The cable to a robot's gripper ends in a small junction box that turns with the wrist. Something has to hold the box beside the wrist flange. Datum: the wrist's roll axis; x to the left, y forward; mm.

- Flange: a flat ear, 10 thick, reaching x 58. Two M6 screws, at x 50, y ±14, already hold the gripper through it, in threads 11 deep; the holder is to share them. The gripper's other two, on the right ear, are M6 × 20.
- Box: 28 × 44, 35 high, 50 g, standing on the holder with its centre at x 73, y −4. Two M3 × 40 screws come down through it at x 81, y −21 and 13, and reach 5 below it.
- A snagged cable may pull on the box with 100 N.
- Rain and mud; 30 a year.

A flat plate is enough: it lies on the ear, and the box stands on it. It is laser-cut from 6.35 mm 6061 and painted black.

The thickness comes from the box's screws. They reach 5 mm into the plate, so they can be threaded straight into it and no nuts hang underneath.

The shape is two simple outlines run together: a strip with 8 mm round the two M6 screws, and a rectangle of 34 × 46 that shows a little beyond the box on every side. They meet in a neck about 38 mm wide. With 100 N lifting the box 17 mm from there, the neck sees 1,700 / (38 × 6.35² / 6) = 7 MPa.

Clamped by two screws, the plate can't turn, and it comes off without disturbing the gripper's other two.

These two screws must be M6 × 25. Through plate and ear they reach 25 − 6.35 − 10 = 8.65 mm into the gripper; M6 × 20 would reach only 3.65 mm, too little to hold it. If the plate is ever left off, M6 × 20 go back in.

The part in OpenSCAD (millimetres):

```openscad
// Junction plate. Flat; y points forward and z down, so the box stands on the face at z = 0. It lies under the two left screws of the tool flange.

$fn = 96;
eps = 0.01;

CLEARANCE_6 = 6.6;
GRIPPER_SCREWS = [50, 14];
BRACKET_T = 6.35;
JUNCTION = [28, 44];
JUNCTION_AT = [73, -4];
JUNCTION_SCREWS = [[8, -17], [8, 17]];
JUNCTION_FOOT = [for (b = [-1, 1]) [GRIPPER_SCREWS[0], b * GRIPPER_SCREWS[1]]];

// Two circles and the tangents between them.
module bar(a, ra, b, rb) {
    hull() {
        translate(a) circle(ra);
        translate(b) circle(rb);
    }
}

module rounded_rectangle(size, r) {
    offset(r = r) square([size[0] - 2 * r, size[1] - 2 * r], center = true);
}

// Holes up from the face at z = 0.
module drill(points, d, depth) {
    for (p = points)
        translate([p[0], p[1], -eps]) cylinder(d = d, h = depth + 2 * eps);
}

difference() {
    linear_extrude(BRACKET_T) {
        bar(JUNCTION_FOOT[0], 8, JUNCTION_FOOT[1], 8);
        translate(JUNCTION_AT)
            rounded_rectangle([JUNCTION[0] + 6, JUNCTION[1] + 2], 2);
    }
    drill(JUNCTION_FOOT, CLEARANCE_6, BRACKET_T);
    translate(JUNCTION_AT) drill(JUNCTION_SCREWS, 3, BRACKET_T);
}
```
